Above the wheels of a park robot, one level piece carries the electrics and keeps road water off them; 100 a year. From the chassis middle, x to the robot's left and y rearward, it rests on 20 mm rails at x = ±140 with M5 threads at y = -300, -160, -30, 150 and 320, and on cross tubes at y = -339 and 351 with M5 threads at x = ±100; it takes the shell's M5 screws at x = ±242, y = -90, 100 and 290, six M4 rubber mounts at x = ±200, y = 35, 155 and 275, and two downward loudspeakers at (±192, -45). Two contactors at (-70, -280) and (-196, -222) and a fuse block at (62, -285) stand on it. M4 screws from below hold them and the loudspeakers, at pitches of 46 × 36 mm for a contactor, 106 × 46 mm for the fuse block and 53 × 53 mm for a loudspeaker. The shell leaves 545 mm of width and y from -405 to 382, wiring rises between the rails from a battery tub that shuts out the wheels' spray, leads and 15 mm hoses pass at seven other places, five more leads pass in M16 panel sockets, and somebody leaning on the shell presses one side down with 250 N, 272 mm from the middle.

A flat sheet does all of this, so I cut it by laser from 2 mm 5052 aluminium and powder coat it. At 536 × 782 mm with R46 corners it clears the shell by 4.5 mm a side and covers the wheels.

The lean is the hard case. It acts 122 mm outside the rail, so 250 N bends the sheet by 31 N m. Over the 380 mm row of screws that is about 120 MPa and 9 mm of sag, which springs back.

Between the rails the sheet carries little, so a 236 × 470 mm window saves mass and lets wiring through. Its R20 corners avoid sharp notches.

Clinch nuts take the shell's screws and the rubber mounts, because their undersides are hard to reach later. Leads and drain hoses pass seven 20 mm grommet holes, and five 16.2 mm holes take the panel sockets. Each loudspeaker has a grille of 5 mm holes cut in the same operation.

The part in CadQuery (millimetres):

```python
"""Floor."""

import math
import cadquery as cq


def sin(angle):
    return math.sin(math.radians(angle))


def cos(angle):
    return math.cos(math.radians(angle))


def polar(radius, *angles):
    return [(radius * cos(a), radius * sin(a)) for a in angles]


def grid(dx, dy, x=0, y=0):
    return [(x + i * dx / 2, y + j * dy / 2) for j in (-1, 1) for i in (-1, 1)]


SIDES = (-1, 1)
CLEAR = {3: 3.4, 4: 4.5, 5: 5.5, 6: 6.6, 8: 9}
CLINCH = {4: (5.4, 7.9), 5: (6.4, 8.7)}  # shank, body
SHEET = 2
CORNER_R = 50
BRACKET_X = 242
BRACKET_SCREWS = (-90, 100, 290)
TUBE = 20
RAIL_X = 140
FRAME_FRONT = -349
FRAME_REAR = 361
END_Y = (FRAME_FRONT + TUBE / 2, FRAME_REAR - TUBE / 2)
FLOOR_SCREW_Y = (-300, 150, 320)
ROOT_SCREW_Y = (-160, -30)
TUBE_SCREW_X = 100
FLOOR_HALF = 268
FLOOR_FRONT = -402
FLOOR_REAR = 380
FLOOR_WINDOW = (236, 470, 75)  # width, length, middle
POD_LEADS, DRIVER_LEADS, DRAINS = [[(s * x, y) for s in SIDES] for x, y in ((194, -330), (111, -197), (165, -134))]  # grommets in the floor
BATTERY_LEAD, GROMMET_HOLE = (-19, -285), 20
GROMMETS = POD_LEADS + DRIVER_LEADS + DRAINS + [BATTERY_LEAD]
LEAD_SOCKET_HOLE = 16.2
HARNESS = {"lidar": (-30, -205), "deck": (0, -205), "scanner": (30, -205), "key": (85, 325), "charge": (-85, 325)}  # sockets in the floor, where the leads of deck and shell part
BUFFERS = [(sx * 200, y) for y in (35, 155, 275) for sx in SIDES]
UNITS = {  # middle, size, pitch of the four M4 holes underneath
    "Computer": ((114, 205), (160, 120, 56), (140, 100)),
    "Router": ((-88, 60), (110, 80, 30), (94, 64)),
    "Inertial unit": ((125, 48), (44, 44, 22), (32, 32)),
    "Converter": ((24, 56), (96, 70, 32), (82, 56)),
    "Contactor": ((-70, -280), (60, 50, 48), (46, 36)),
    "Fuse block": ((62, -285), (120, 60, 32), (106, 46)),
}
ON_FLOOR = ("Contactor", "Fuse block")
SECOND_CONTACTOR_AT = (-196, -222)
SPEAKER_AT = (192, -45)
SPEAKER_PITCH = 53
FLOOR_SCREWS = [(s * RAIL_X, y) for s in SIDES for y in FLOOR_SCREW_Y] + [(s * TUBE_SCREW_X, y) for y in END_Y for s in SIDES]
ROOT_SCREWS = [(s * RAIL_X, y) for s in SIDES for y in ROOT_SCREW_Y]
SHELL_SCREWS = [(s * BRACKET_X, y) for s in SIDES for y in BRACKET_SCREWS]
SPEAKERS = [(s * SPEAKER_AT[0], SPEAKER_AT[1]) for s in SIDES]
SPEAKER_SCREWS = [p for x, y in SPEAKERS for p in grid(SPEAKER_PITCH, SPEAKER_PITCH, x, y)]


def unit_screws(names):
    return [p for name in names for p in grid(*UNITS[name][2], *UNITS[name][0])]


FLOOR_UNIT_SCREWS = unit_screws(ON_FLOOR) + grid(*UNITS["Contactor"][2], *SECOND_CONTACTOR_AT) + SPEAKER_SCREWS


def pierce(sheet, *patterns):
    """Round holes in a sheet, as (diameter, points)."""
    for d, points in patterns:
        sheet = sheet.faces(">Z").workplane(origin=(0, 0, SHEET)).pushPoints(points).hole(d)
    return sheet


def rounded_plate(width, length, radius, middle):
    return (
        cq.Workplane("XY")
        .center(0, middle)
        .rect(width, length)
        .extrude(SHEET)
        .edges("|Z")
        .fillet(radius)
    )


def make_floor():  # carries the electrics and is the mudguard
    grille = [(x + u, y + v) for x, y in SPEAKERS for r, n in ((0, 1), (8, 6), (16, 12), (24, 18)) for u, v in polar(r, *range(0, 360, 360 // n))]
    width, length, middle = FLOOR_WINDOW
    floor = rounded_plate(2 * FLOOR_HALF, FLOOR_REAR - FLOOR_FRONT, CORNER_R - 4, (FLOOR_FRONT + FLOOR_REAR) / 2)
    floor = floor.cut(rounded_plate(width, length, 20, middle))
    return pierce(
        floor,
        (CLEAR[5], FLOOR_SCREWS + ROOT_SCREWS),
        (CLINCH[5][0], SHELL_SCREWS),
        (CLINCH[4][0], BUFFERS),
        (GROMMET_HOLE, GROMMETS),
        (LEAD_SOCKET_HOLE, list(HARNESS.values())),
        (CLEAR[4], FLOOR_UNIT_SCREWS),
        (5, grille),
    )


result = make_floor()
```
